An obstacle sensor on a drone's back is a small box, closed on its left side by this cap, through which an infrared LED must look out. Take the box's centre as datum, x to the left, y to the tail. The middle section, 29.4 x 11.8 mm outside with 2 mm corners, ends at x 5.95, bevelled there to 28.6 x 11 mm, in an opening 27.2 x 9.6 mm. The neck that carries it comes up to z −5.4 and stands out past that end between y 6.2 and 8.1, to x 6.23. A circuit board 26.6 mm long lies between z −3.7 and −2.9 and sticks out to x 6.5. The 3 mm LED is at y 2.9, z 0, its tip at x 10.1, and its holder, 4.6 mm wide, reaches x 6.3. No screw may show. The annual need is 100,000.

With no screws allowed, the cap is glued, and a lip has to place it. The lip enters the rim by about 1.2 mm with 0.1 mm of play. It is left out below z −2.2, where it would hit the board, and a shallow groove takes the board's edge. With its lower side missing, the lip alone would let the cap sink 0.6 mm before the groove meets the board. So two tongues under the board, 5 mm long at y −10 and 10, from z −4.7 to −3.9, enter the rim as far as the lip does. They stop the cap after 0.1 mm and stay 0.2 mm clear of the board.

A plain lower edge would run 0.28 mm into the neck, and the cap would not close. That edge is therefore notched from y 6 to 8.3, as far as x 6.4 and up to z −5.2, which leaves about 0.2 mm round the neck.

The shape narrows from x 6.3 to x 10.8, and the small bevel at the rim lies in the core's half, so it draws off the mould without slides. ABS suits it, with an end wall of about 1.15 mm. The side walls grow to about 2.2 mm at the rim, because the core must come out past the lip. They may show sink marks there, so the gate belongs at the rim, where it feeds the thick part first. The narrowing also makes the box look slimmer than a plain block would.

The LED looks through a 3.6 mm hole, 0.3 mm larger all round. A raised pad and a ring carry the hole out to x 11.9, so the tip sits 1.8 mm deep, where a knock does not reach it. Each end has a slit 1 mm high.

CAD program (CadQuery, mm):

```python
"""Turret cap left."""

import math
import cadquery as cq

WALL = 1.1
SKIN = 1.15
DRAFT = 1.0
TURRET_L = 29.4
TURRET_H = 11.8
TURRET_BAND = 6.0
TURRET_HALF = 10.8
PORT_D = 3.6
DOME_Y = 2.9
TURRET_BOARD_W, TURRET_BOARD_L, TURRET_BOARD_Z = 13, 26.6, -3.7


def slope(degrees):
    return math.tan(math.radians(degrees))


def stack(*levels):
    """Rounded oblongs (x, length, height, radius) lofted straight through: drafted walls and bevels."""
    sections = [
        cq.Sketch().rect(length, height).vertices().fillet(radius).reset().moved(cq.Location((0, 0, x)))
        for x, length, height, radius in levels
    ]
    return cq.Workplane("YZ").placeSketch(*sections).loft(ruled=True)


def drafted(length, height, y, z, start, end):
    """A prism that narrows from start toward end."""
    inset = abs(end - start) * slope(DRAFT)
    return (
        cq.Workplane("YZ", origin=(start, y, z))
        .rect(length, height)
        .workplane(offset=end - start)
        .rect(length - 2 * inset, height - 2 * inset)
        .loft(ruled=True)
    )


def make_turret_cap_left():
    start = TURRET_BAND - 0.05
    cap = stack(
        (start, TURRET_L - 0.9, TURRET_H - 0.9, 1.6),
        (start + 0.35, TURRET_L - 0.3, TURRET_H - 0.3, 1.9),
        (TURRET_HALF - 0.6, TURRET_L - 2.4, TURRET_H - 3.2, 1.6),
        (TURRET_HALF, TURRET_L - 3.8, TURRET_H - 4.6, 1.1),
    )

    # raised pad and port
    pad = (
        cq.Workplane("YZ", origin=(TURRET_HALF - 0.2, DOME_Y - 1, 0))
        .placeSketch(cq.Sketch().rect(11.4, 5.6).vertices().fillet(2.2).reset())
        .extrude(0.9, taper=15)
    )
    port = cq.Workplane("YZ", origin=(TURRET_HALF - 0.2, DOME_Y, 0)).circle(5.9 / 2).extrude(1.3, taper=15)
    cap = cap.union(pad).union(port)

    # lip
    lip = stack(*(
        (x, TURRET_L - 2 * inset, TURRET_H - 2 * inset, 2.0 - inset)
        for x, inset in ((start - 1.2, WALL + 0.12), (start + 0.2, WALL + 0.08))
    ))
    below = cq.Workplane("XY", origin=(0, -20, -9)).box(20, 40, TURRET_BOARD_Z + 1.5 + 9, centered=False)
    cap = cap.union(lip.cut(below))

    # tongues under the board; its groove trims their tops
    for y in (-10, 10):
        cap = cap.union(drafted(5, 1, y, TURRET_BOARD_Z - 0.5, start + 0.2, start - 1.2))

    hollow = stack(
        (start - 1.3, TURRET_L - 4.7, TURRET_H - 4.7, 0.6),
        (TURRET_HALF - SKIN, TURRET_L - 5.2, TURRET_H - 5.6, 0.6),
    )
    groove = drafted(TURRET_BOARD_L + 0.3, 1.6, 0, TURRET_BOARD_Z + 0.6, start - 1.3, TURRET_BOARD_W / 2 + 0.1)
    cap = cap.cut(hollow).cut(groove)

    bore = cq.Workplane("YZ", origin=(start, DOME_Y, 0)).circle(PORT_D / 2).extrude(TURRET_HALF + 2 - start)
    cap = cap.cut(bore)
    cap = cap.cut(drafted(2.3, 1, 7.15, -5.7, start - 0.1, start + 0.45))  # notch for the neck

    # the slit in each end
    slit = (
        cq.Workplane("XY", origin=(0, 0, -0.5))
        .polyline([
            (start + 1.2, TURRET_L / 2 - 1),
            (TURRET_HALF, TURRET_L / 2 - 1.1),
            (TURRET_HALF, TURRET_L / 2 + 1),
            (start + 1.2, TURRET_L / 2 + 1),
        ])
        .close()
        .extrude(1)
    )
    return cap.cut(slit).cut(slit.mirror("XZ"))


result = make_turret_cap_left()
```
